Three of these gears carry a robot joint's output torque, so we need 4,500 a year. Take the pin's axis and the front washer's face as datum.

- Pin: 4 mm hardened steel (3.99 to 4.00 mm across), 12 mm from the joint's axis, with a caged set of 1.5 mm needles, 6.8 mm long. The needles run directly in this part.
- Washers: 8 mm across, faces 7.1 mm apart.
- Sun: 16 teeth, shift +0.3. Fixed ring: 80 teeth, shift −0.3. Both module 0.5, 20°.

At peak the pin takes 833 N, half from each mesh, and the joint reverses. Everything is greased. This stage may add at most 10 arcminutes of free play at the output, needles included.

Tooth count follows from the ring and sun: (80 − 16) / 2 = 32. Each tooth is bent both ways, by 417 N at sun and ring in turn, and the bore is a needle race. Both call for a hard skin on a tough core, so I use 16MnCr5: turned, hobbed, case-hardened, and ground in the bore.

Shift is −0.3, matching the sun. The tips come out at 16.7 mm and the roots at 14.45 mm, which leaves 3.7 mm of metal over the race.

The bore is 7.008 mm: pin and two needles make 7.00, so 0.008 mm of play remains. Teeth are 0.02 mm thin. Together that gives (0.02 + 0.008) / 12 rad, or 8.0 arcminutes, at nominal sizes. A G6 bore would miss the limit of 10: at its top, 7.014 mm, on a 3.99 mm pin it gives the needles 0.024 mm and the output 12.6 arcminutes, 2.6 too many. So I have the bore ground to G5, 7.005 to 7.011 mm, and ask the pin's designer for pins sorted to 3.998 to 4.000 mm; without the sorting, the output could still reach 11.7. With it, 1.5 mm needles have at most 0.013 mm, and the output (0.02 + 0.013) / 12 rad, or 9.5 arcminutes. Teeth cut thinner than nominal still have to be found by measuring the joint.

At 6.9 mm wide the planet floats by 0.2 mm between its washers. Chamfers of 0.3 mm lead the needles in.

The model, in CadQuery:

```python
"""Second planet: the output stage's planet gear, built about z, the pin's axis.

z = 0 is the gear's rear face, and +z points to the front washer, whose face lies at z = 7.0 when the float is shared evenly.
"""

import math
import cadquery as cq

LEAD_IN = 0.3  # chamfer at both ends of the bore and of the tooth tips
PIN_D = 4
NEEDLE_D = 1.5
NEEDLE_RACE_D = PIN_D + 2 * NEEDLE_D + 0.008  # the planets' bores, 7 G5: on pins sorted to 3.998 to 4 the needles run with 0.005 to 0.013 of play
PLANET_W = 6.9
PRESSURE_ANGLE = 20
SHIFT = 0.3  # suns plus, planets and rings minus
BACKLASH = 0.02

module = 0.5
teeth = 32
shift = -SHIFT
pitch_d = module * teeth
tip_d = pitch_d + 2 * module * (1 + shift)
root_d = pitch_d - 2 * module * (1.25 - shift)


def polar(r, angle):
    return r * math.cos(math.radians(angle)), r * math.sin(math.radians(angle))


def flank(inner_d, outer_d):
    """One flank of the tooth on +x as (radius, angle), from inside to outside."""
    alpha = math.radians(PRESSURE_ANGLE)
    base = pitch_d / 2 * math.cos(alpha)
    half = (math.pi / 2 + 2 * shift * math.tan(alpha) - BACKLASH / module) / teeth + math.tan(alpha) - alpha
    first, last = (math.sqrt(max(d / 2 / base, 1) ** 2 - 1) for d in (inner_d, outer_d))
    rolls = [math.sqrt(first**2 + (last**2 - first**2) * (k / 4) ** 1.5) for k in range(5)]
    return [(base * math.hypot(1, t), math.degrees(half - t + math.atan(t))) for t in rolls]


def toothed(inner_d, outer_d):
    """The outline of a spur gear between two diameters."""
    # The hob's own root fillets are left out
    side, step = flank(inner_d, outer_d), 360 / teeth
    (foot_r, foot), (tip_r, tip) = side[0], side[-1]
    root_r = inner_d / 2
    outline = cq.Workplane("XY").moveTo(*polar(root_r, -foot))
    for k in range(teeth):
        mid = k * step
        outline = (
            outline.lineTo(*polar(foot_r, mid - foot))
            .spline([polar(r, mid - a) for r, a in side[1:]], includeCurrent=True)
            .threePointArc(polar(tip_r, mid), polar(tip_r, mid + tip))
            .spline([polar(r, mid + a) for r, a in side[-2::-1]], includeCurrent=True)
            .lineTo(*polar(root_r, mid + foot))
            .threePointArc(polar(root_r, mid + step / 2), polar(root_r, mid + step - foot))
        )
    return outline.close()


blank = (
    cq.Workplane("XY")
    .circle(tip_d / 2)
    .circle(NEEDLE_RACE_D / 2)
    .extrude(PLANET_W)
    .edges("%CIRCLE")
    .chamfer(LEAD_IN)
)

result = blank.intersect(toothed(root_d, tip_d + 0.2 * module).extrude(PLANET_W))
```
